The front skirt of a robot is a 3 mm ABS shell with a level ledge, over which a laser scanner looks. This part supports the ledge from the steel base plate, whose top face is 49 mm below the ledge's underside. The plate is 8 mm thick with a 4.5 mm hole on the part's axis, and an M4 × 16 screw comes up through it. Nothing may show on top of the ledge, and the skirt must draw off forward, taking this part with it, once the screws are out. A knock on the ledge puts about 50 N on each. 1,200 are needed a year.

Since no screw may show on the ledge, the upper end has to be cemented. That settles the material: ABS rod bonds to the ABS skirt with solvent cement.

The post is 14 mm in diameter and 49 mm long, faced on the lathe. Inside its 0.5 mm chamfer the top offers a 13 mm face, about 133 mm² of joint, and 50 N presses on it with 0.4 MPa.

Only the lower end is tapped. The M4 screw comes 8 mm out of the plate, and 11 mm of thread in a 15 mm hole takes it without bottoming. The foot is flat, with no spigot into the plate, so the skirt slides off level when the screw is out.

The model, in FreeCAD:

```python
"""Slot post."""

import math
import FreeCAD as App
import Part
from FreeCAD import Vector

WALL = 3
SLOT_Z = 122
BASE_Z = 62
BASE_T = 8
BASE_TOP_Z = BASE_Z + BASE_T
SHELL_POST_D = 14
TAP_DRILL = {3: 2.5, 4: 3.3, 5: 4.2, 6: 5, 8: 6.8}
TAP_LENGTH = {3: 7.5, 4: 11, 5: 12.5, 6: 15, 8: 20}


def tan(degrees):
    return math.tan(math.radians(degrees))


FLIP = App.Placement(Vector(0, 0, 0), App.Rotation(Vector(0, 1, 0), 180))


def turned(profile):
    """A solid of revolution about z from (radius, z) corners."""
    points = [Vector(r, 0, z) for r, z in profile]
    face = Part.Face(Part.makePolygon(points + points[:1]))
    return face.revolve(Vector(0, 0, 0), Vector(0, 0, 1), 360)


def tap_depths(thread):
    """Thread length and drilled depth of a blind tapped hole."""
    return TAP_LENGTH[thread], TAP_LENGTH[thread] + 4


def tapped_hole(thread):
    """The room of a blind tapped hole, from z = 0 downward."""
    length, depth = tap_depths(thread)
    core = TAP_DRILL[thread] / 2
    return turned([(0, 1), (thread / 2, 1), (thread / 2, -length), (core, -length), (core, -depth), (0, -depth - core * tan(31))])


def pillar(d, length, thread, ends=2):
    part = Part.makeCylinder(d / 2, length)
    part = part.makeChamfer(0.5, [e for e in part.Edges if isinstance(e.Curve, Part.Circle)])
    top = App.Placement(Vector(0, 0, length), App.Rotation())
    for place in [FLIP, top][:ends]:
        part = part.cut(tapped_hole(thread).transformed(place.toMatrix()))
    return part


SLOT_POST = (SHELL_POST_D, SLOT_Z - WALL - BASE_TOP_Z, 4, 1)

result = pillar(*SLOT_POST)
Part.show(result)
```
